- The forward of three spars in an aircraft's detachable outer wing; 20 a year.
- Datum: y outward from the wing's root face, z up from the chord plane. The spar stands 268 mm ahead of the trailing edge.
- The lined skins leave it z = -12.5 to +39.2.
- A 4 mm root rib fills y = 0 to 4.
- Ribs 1.5 mm thick cross at y = 175, 410, 640 and 875, and a 6 mm rib at y = 1,110. All are slotted from below up to z = 14.1.
- There is free room out to y = 1,150.
- A socket for the wing's joining bar is bedded against its rear face between about y = 7 and 153. At 3 g the bar brings in 290 N and 290 N m, shared with the main spar 34 mm behind, which has a carbon cap, 6 mm tall and 4 mm wide, along its top and another along its bottom.
- Low mass matters outboard of the socket.

The joining bar's load enters over the first 153 mm, so I leave the web whole as far as the first rib. Beyond it, each of the four bays gets three 32 mm holes, twelve in all. About 9 mm of wood stays above each hole and 10 mm below. If this spar took half of the 290 N, the shear there would be 145 / (19 × 1.5) = 5 MPa. The 290 N m is the harder load: half of it would put 145,000 / 500 = 290 MPa in the edges beside a hole, and break them. But the main spar's carbon caps, 44 mm apart, make it over 20 times as stiff in bending as this web, so only about 4%, or 12 N m, comes here. That is 24 MPa, against some 40 for birch plywood.

The material is 1.5 mm aircraft plywood, laser cut. It is stiff in its plane, bonds well, and needs no tool at this volume.

Slots run from z = 14 up through the top edge, 0.2 mm wider than each rib, and make half-laps that set the ribs' spacing. The spar runs on to y = 1,125. Without those last 12 mm the slot for the 6 mm rib would have no outer side.

CAD program (FreeCAD, mm):

```python
"""Front spar."""

import math
import FreeCAD as App
import Part
from FreeCAD import Vector

UP, DOWN = 1, -1
SKIN = 0.4
LINER = 1.5
BOND = 0.15                     # glue line
SEAM = 0.1                      # glue line in slots and at butt joints
LINED = SKIN + LINER + 2 * BOND     # from a wing's surface to its ribs and spars
EDGE = 0.8                      # half the trailing edge's thickness
THIN_PLY, PLY, THICK_PLY = 1.5, 3, 4    # aircraft plywood
CHORD = 370
WING_FOIL = (CHORD, 0.04, 0.15)     # NACA 4415: chord, camber, thickness
MID_SPAN = 1110
TIP_SPAN = 1055
FRONT_SPAR_X = 268
SPAR_Z = 14
MID_RIBS = (175, 410, 640, 875)


def steps(a, b, count):
    return [a + (b - a) * k / count for k in range(count + 1)]


def foil_z(foil, u, side):
    chord, camber, thickness = foil
    half = 5 * thickness * (0.2969 * u ** 0.5 - 0.126 * u - 0.3516 * u ** 2 + 0.2843 * u ** 3 - 0.1036 * u ** 4)
    mean = camber * (1 - ((u - 0.4) / (0.4 if u < 0.4 else 0.6)) ** 2)
    return chord * (mean + side * half) + side * EDGE * u


def foil_slope(foil, x, side):
    chord = foil[0]
    u = 1 - x / chord
    return math.atan2(foil_z(foil, u, side) - foil_z(foil, u + 1e-9, side), 1e-9 * chord)


def height(foil, x, side, inset):
    """z of a surface inset from the upper or lower surface."""
    return foil_z(foil, 1 - x / foil[0], side) - side * inset / math.cos(foil_slope(foil, x, side))


def tip_foil(y):
    """The section at a station of the outer wing: the leading edge curves back to a straight trailing edge."""
    out = max(y - MID_SPAN, 0) / (TIP_SPAN + 4)
    return (CHORD * (1 - out * out) ** 0.41, *WING_FOIL[1:])


SPAR_START = THICK_PLY + SEAM
MID_SLOTS = [*((y, THIN_PLY) for y in MID_RIBS), (MID_SPAN, 2 * PLY)]
x = FRONT_SPAR_X
y0 = SPAR_START
y1 = MID_SPAN + 15
ribs = MID_SLOTS
hole = 32
inset = LINED


def edge(y, side):
    z = side * min(side * height(tip_foil(y + SKIN), x + k * THIN_PLY / 2, side, inset) for k in (1, -1))
    return Vector(-THIN_PLY / 2, y, z)


corners = [edge(y0, DOWN), edge(y1, DOWN), edge(y1, UP), edge(y0, UP)]
profile = Part.Face(Part.makePolygon(corners + corners[:1]))
spar = profile.extrude(Vector(THIN_PLY, 0, 0))

cutters = []
for y, thick in ribs:
    width = thick + 2 * SEAM
    cutters.append(Part.makeBox(2 * THIN_PLY, width, 50, Vector(-THIN_PLY, y - width / 2, SPAR_Z)))
for (a, _), (b, _) in zip(ribs, ribs[1:]):
    for y in steps(a, b, 4)[1:-1]:
        cutters.append(Part.makeCylinder(hole / 2, 2 * THIN_PLY, Vector(-THIN_PLY, y, SPAR_Z), Vector(1, 0, 0)))

result = spar.cut(cutters)
Part.show(result)
```
